A robot's base axis is zeroed by a sprung pin in the turning column, which drops into a notch on the fixed foot. This part holds the notched bar up to the pin. Heights are from the foot's underside, radii from the turning axis.

- Foot: a vertical milled face at radius 371, about 44 wide, from height 100 to 154.
- Bar: 16 wide, 110 high, 10 thick, top edge at 482, middle of its thickness at radius 386.
- A sheet drum stands behind, at radius 367, with a band at radius 369 from height 432 to 465. It is taken off for service, and the zero must survive that.
- The column turns overhead, from height 492.
- The notch must stay within 0.1 mm sideways. The pin presses only lightly.
- Clay dust and splashes; 1,500 a year.

The bar's back lies at radius 381 and the foot's face at 371, so a flat 10 mm plate fills the gap exactly. It is laser-cut from S235 and painted once the bar is welded on.

The plate stands on the foot alone and clears the drum's band by about 2 mm, so the drum comes off without touching it. It runs from height 104 to 476, which leaves 16 mm under the column. It is 44 wide up to the top of the foot's face and tapers to 26, as the bending moment falls.

Position matters more than strength. The notch is about 350 mm above the fixing, and two 6 mm pins stand 38 mm apart on a diagonal. A shift of 0.01 mm at a pin becomes 0.09 mm at the notch. The pin holes are therefore reamed to 5.97, for a tight fit. Two 9 mm holes take M8 screws, which only clamp.

CAD program (CadQuery, mm):

```python
"""Notch post. Its pins are tight in post and foot, and it stays on when the drum is taken off.

It is drawn lying on its back: y is the height above the foot's underside, and z = 0 is the foot's face at radius 371, with z outward."""

import cadquery as cq

CLEAR = {3: 3.4, 4: 4.5, 5: 5.5, 6: 6.6, 8: 9, 10: 11, 12: 13.5, 16: 17.5, 20: 22, 24: 26}
PIN_FIT = 0.03
NOTCH_POST = (44, 26, 10)
POST_Z = (104, 476)
POST_LUG_TOP = 154
POST_SCREWS, POST_PINS, POST_PIN = [(-10, 116), (10, 141)], [(12, 114), (-12, 144)], (6, 24, 14)


def notch_post_blank():
    foot, top, thickness = NOTCH_POST
    side = [(foot / 2, POST_Z[0]), (foot / 2, POST_LUG_TOP), (top / 2, POST_Z[1])]
    return (
        cq.Workplane("XY")
        .polyline([*side, *[(-u, v) for u, v in side[::-1]]])
        .close()
        .extrude(thickness)
        .faces("<Y or >Y")
        .edges("|Z")
        .fillet(3)
    )


blank = notch_post_blank()

result = (
    blank.faces(">Z")
    .workplane(origin=(0, 0, 0))
    .pushPoints(POST_SCREWS)
    .hole(CLEAR[8])
    .faces(">Z")
    .workplane(origin=(0, 0, 0))
    .pushPoints(POST_PINS)
    .hole(POST_PIN[0] - PIN_FIT)
)
```
